Please design the floor of our electric grain crusher's chamber. A knife turns above it at 12,000 rpm inside a sieve hoop, and draws its air through the floor.

Datum: the knife's axis, and the hoop's lower edge as height 0.

- Hoop: 1 mm sheet, inner radius 90, outer 91, reaching 92.2 at its lap. The floor carries it, centres it and keeps it round.
- Two leaf-spring holders, 18 mm wide, run radially below at 0° and 180°, upper faces at −2.5. Each joins the floor between radii 50 and 64. Further out it must spring up 0.5 mm freely, pressing floor and hoop upward with an estimated 100 N.
- Two pillars beside the floor, inner faces at radius 94, same angles.
- Shaft end: 2.5 mm above the datum.

No opening may pass a 12 mm test finger or meal over 6 mm. Dry, dusty barns, 0 to 35 °C; 20,000 a year.

The floor has to locate a thin hoop, let air in and leave two springs free to move. One stamping in 1.5 mm DC01 does all three: the steel is soft enough for shallow forms and welds readily, and 20,000 a year justifies a die.

- **Disc, 186 mm across.** It reaches 0.8 mm past the hoop's lap and stays 1 mm clear of the pillars.
- **Six dimples, 2 mm high.** Their feet reach radius 85.3 + 4.5 = 89.8, which leaves 0.2 mm of play, more at the lap. Six points keep the hoop round.
- **Two pads, pressed 1 mm down at radius 58.** The holders are welded here. Beyond the pads a 1 mm gap lets them rise 0.5 mm without touching the floor.
- **Twelve 5 mm air holes at radius 36.** From here the knife throws air outward. The holes stop the finger and oversize meal, though a few small kernels can drop through.

Powder coat follows welding.

CAD program (build123d, mm):

```python
"""Chamber floor. z = 0 is the sheet's underside, so the hoop's lower edge stands at z = 1.5.

HOLDER_ANGLES only gives the number of pads here; they lie at 0 and 180 degrees.
"""

from build123d import *

UP = (Align.CENTER, Align.CENTER, Align.MIN)
FLIP = Rot(180, 0, 0)
HOLDER_ANGLES = (140, 320)
FLOOR_R, FLOOR_T = 93, 1.5
AIR_HOLES, AIR_HOLE, AIR_CIRCLE = 12, 5, 36  # the knife draws its air in here
DIMPLES = 6
DIMPLE_D = 5
DIMPLE_H = 2
DIMPLE_CIRCLE = 85.3
PAD_D, PAD_H, PAD_CIRCLE = 12, 1, 58  # the holders are welded to these pads under the floor, and spring from there


def dimple(d, h):
    return Solid.make_cone(d / 2 + h, d / 2, h)


def embossed(plate, t, raised, sunk):
    """A plate with forms pressed up and down; each form stands on its underside."""
    with BuildPart() as sheet:
        add([plate, *sunk, *[Pos(0, 0, t) * form for form in raised]])
        add([*raised, *[Pos(0, 0, t) * form for form in sunk]], mode=Mode.SUBTRACT)
    return sheet.part


dimples = [place * dimple(DIMPLE_D, DIMPLE_H) for place in PolarLocations(DIMPLE_CIRCLE, DIMPLES, 180 / DIMPLES)]
pads = [place * FLIP * dimple(PAD_D, PAD_H) for place in PolarLocations(PAD_CIRCLE, len(HOLDER_ANGLES))]
with BuildPart() as floor:
    Cylinder(FLOOR_R, FLOOR_T, align=UP)
    with PolarLocations(AIR_CIRCLE, AIR_HOLES):
        Hole(AIR_HOLE / 2)

result = embossed(floor.part, FLOOR_T, dimples, pads)
```
